A small servo needs a cover that closes its case from below and carries its circuit board. Measure from the cover's underside, z 0, and the case centre, x 0; mm.
- Case above: seam at z 6.9, outside 40x20.15, R1.2, with a rebate 38.4x18.55, 0.8 deep.
- Four 2 mm screws at (±17.6, ±7.6), heads Ø3.5, bearing at z 1.3; they clamp the whole case.
- Board: 1 thick, underside z 3.2, 16.8 wide from x -3 to 15.2, then a nose 10.4 wide to x 18.2; hollowed to R8.85 round the motor's axis. Ribs of the case hold it down at x 0.5 and 13.6, y ±7.5 to ±8.4. It must not slide against the motor.
- Motor: axis x -9.4, can Ø17 from z 3.5 up, rear boss Ø5 ending at z 2.2. It is bonded above; if the bond fails, it may drop by 0.5 at most.
- Soft lead bush: neck 5.6 wide across the +x wall at the seam.
- Dry use, 50,000 a year.

An open tray is the natural shape: everything in it is laid in from above, so a two-plate mould in PA6-GF30 makes it without slides.

The floor is 1.2 mm and the walls are 1.4 mm. A lip 0.8 mm high enters the case's rebate with 0.1 mm of play on each side, and is broken where the lead bush passes. The foot is bevelled by 1.4 mm and notched at the corners, so that the screw heads bear at z 1.3 on solid bosses with 2.2 mm holes.

The board rests on four ledges, 1 mm thick, directly under the case's ribs, so the board is held between them and not bent. Two taller stops stand 0.25 mm from its end and keep it off the motor.

A hollow prop, 4.2 mm across, rises to z 1.8 under the motor's rear boss. The gap of 0.4 mm keeps the motor's length from lifting the cover, yet catches the motor within the allowed drop.

The model, in CadQuery:

```python
"""Bottom cover."""

import math
import cadquery as cq

BASE_L, CASE_W, CORNER_R = 40, 19.8, 1  # standard servo size, which tilts lead first into a cut-out of 41.5 x 20.5 in a 2 mm panel
COVER_H = 6.9
MIDDLE_H = 20.1
DRAFT = 0.5
SLOPE = math.tan(math.radians(DRAFT))
BASE_W = CASE_W + 2 * MIDDLE_H * SLOPE
BASE_R = CORNER_R + MIDDLE_H * SLOPE
WALL = 1.4
COVER_FLOOR = 1.2
FIT, CLEAR, LEAD_IN = 0.05, 0.1, 0.3  # play where a moulding locates, play where it only passes, entry chamfer
SEAM_BREAK = 0.1
ROOT_R = 0.3
SCREW_X, SCREW_Y = 17.6, 7.6
SCREW_SPOTS = [(i * SCREW_X, j * SCREW_Y) for i in (-1, 1) for j in (-1, 1)]
SCREW_HEAD_H = 1.6
SCREW_SEAT = 1.3
PASSAGE_D = 2.2
COVER_Z = SCREW_HEAD_H - SCREW_SEAT  # the servo stands on its screw heads
SEAM_Z = COVER_Z + COVER_H + MIDDLE_H  # the case's upper seam, above the ground under the screw heads; MOTOR_Z counts from here
GEAR_MODULE, PINION_TEETH, WHEEL_TEETH = 0.3, 10, 46
OUTPUT_X, OUTPUT_CENTRES = 10, 11
CENTRE_X = OUTPUT_X - OUTPUT_CENTRES
MOTOR_X = CENTRE_X - GEAR_MODULE * (PINION_TEETH + WHEEL_TEETH) / 2
BOSS_R = 2.1
LIP_H, LIP_INSET = 0.8, 0.8
BEVEL_H, BEVEL_IN, NOTCH_R = 2, 1.4, 2.1
INNER_BEVEL, COVER_FILLET, PROP_D, PROP_BORE, PROP_GAP = 0.8, 0.9, 4.2, 2.4, 0.4
LEDGE_XS, LEDGE_Y, LEDGE_T, BOARD_PLAY = (0.5, 13.6), 7.5, 1, 0.25  # the board lies between these ledges and four ribs of the middle case
MOTOR_L = 20
MOTOR_Z = -3.5
MOTOR_BOSS_H = 1.3
BOARD_X0 = -3
BOARD_T = 1
BOARD_Z = 3.5
NECK_W = 5.6


def rounded_rect(length, width, radius):
    return cq.Sketch().rect(length, width).vertices().fillet(radius).reset()


def room_outline(length, width, boss_r, blend):
    """The inside of a case section, with a screw boss in each corner."""
    return (
        cq.Sketch()
        .rect(length, width)
        .rarray(2 * (SCREW_X + boss_r), 2 * (SCREW_Y + boss_r), 2, 2)
        .rect(4 * boss_r, 4 * boss_r, mode="s")
        .reset()
        .vertices("not (>X or <X or >Y or <Y)")
        .fillet(boss_r)
        .reset()
        .vertices(">X or <X or >Y or <Y")
        .fillet(blend)
        .reset()
    )


lip_top = COVER_H + LIP_H
cover = (
    cq.Workplane("XY", origin=(0, 0, COVER_H))
    .placeSketch(rounded_rect(BASE_L, BASE_W, BASE_R))
    .extrude(-(COVER_H - BEVEL_H), taper=DRAFT)
    .faces(">Z")
    .edges()
    .chamfer(SEAM_BREAK)
)

# bevelled foot, notched for the screw heads
waist = (COVER_H - BEVEL_H) * SLOPE
foot = (
    cq.Workplane("XY")
    .placeSketch(
        rounded_rect(BASE_L - 2 * (waist + BEVEL_IN), BASE_W - 2 * (waist + BEVEL_IN), BASE_R - waist),
        rounded_rect(BASE_L - 2 * waist, BASE_W - 2 * waist, BASE_R - waist).moved(cq.Location(cq.Vector(0, 0, BEVEL_H))),
    )
    .loft(ruled=True)
)
notches = (
    cq.Workplane("XY")
    .rarray(2 * (SCREW_X + NOTCH_R), 2 * (SCREW_Y + NOTCH_R), 2, 2)
    .rect(4 * NOTCH_R, 4 * NOTCH_R)
    .extrude(SCREW_SEAT)
    .edges("|Z")
    .fillet(NOTCH_R)
)
cover = cover.union(foot).cut(notches)

# locating lip, broken at the strain relief
lip = (
    cq.Workplane("XY", origin=(0, 0, COVER_H))
    .placeSketch(
        rounded_rect(BASE_L - 2 * (LIP_INSET + CLEAR), BASE_W - 2 * (LIP_INSET + CLEAR), ROOT_R)
        .push([(BASE_L / 2, 0)])
        .rect(4 * WALL, NECK_W + 2 * FIT, mode="s")
        .reset()
    )
    .extrude(LIP_H)
)
cover = cover.union(lip)

# room for the board
room = (
    cq.Workplane("XY", origin=(0, 0, lip_top))
    .placeSketch(room_outline(BASE_L - 2 * WALL, BASE_W - 2 * WALL, BOSS_R, COVER_FILLET))
    .extrude(COVER_FLOOR - lip_top, taper=DRAFT)
    .faces("<Z")
    .edges()
    .chamfer(INNER_BEVEL)
)
cover = cover.cut(room)

# ledges under the board, two stops that keep it off the motor, and the prop that keeps the motor in mesh if a knock breaks its bond
wall_y, ledge_top = (BASE_W - WALL) / 2, BOARD_Z - COVER_Z
for places, height in ((LEDGE_XS, ledge_top), ([BOARD_X0 - BOARD_PLAY - LEDGE_T / 2], ledge_top + BOARD_T)):
    for x in places:
        ledge = (
            cq.Workplane("YZ", origin=(x, 0, 0))
            .polyline([
                (LEDGE_Y - LEAD_IN, COVER_FLOOR),
                (wall_y - WALL / 2, COVER_FLOOR),
                (wall_y, BEVEL_H),
                (wall_y, height),
                (LEDGE_Y, height),
            ])
            .close()
            .extrude(LEDGE_T / 2, both=True)
        )
        cover = cover.union(ledge).union(ledge.mirror("XZ"))
prop = (
    cq.Workplane("XY", origin=(MOTOR_X, 0, COVER_FLOOR))
    .circle(PROP_D / 2)
    .circle(PROP_BORE / 2)
    .extrude(SEAM_Z + MOTOR_Z - MOTOR_L - MOTOR_BOSS_H - PROP_GAP - COVER_Z - COVER_FLOOR)
)
passages = cq.Workplane("XY").pushPoints(SCREW_SPOTS).circle(PASSAGE_D / 2).extrude(lip_top)

result = cover.union(prop).cut(passages)
```
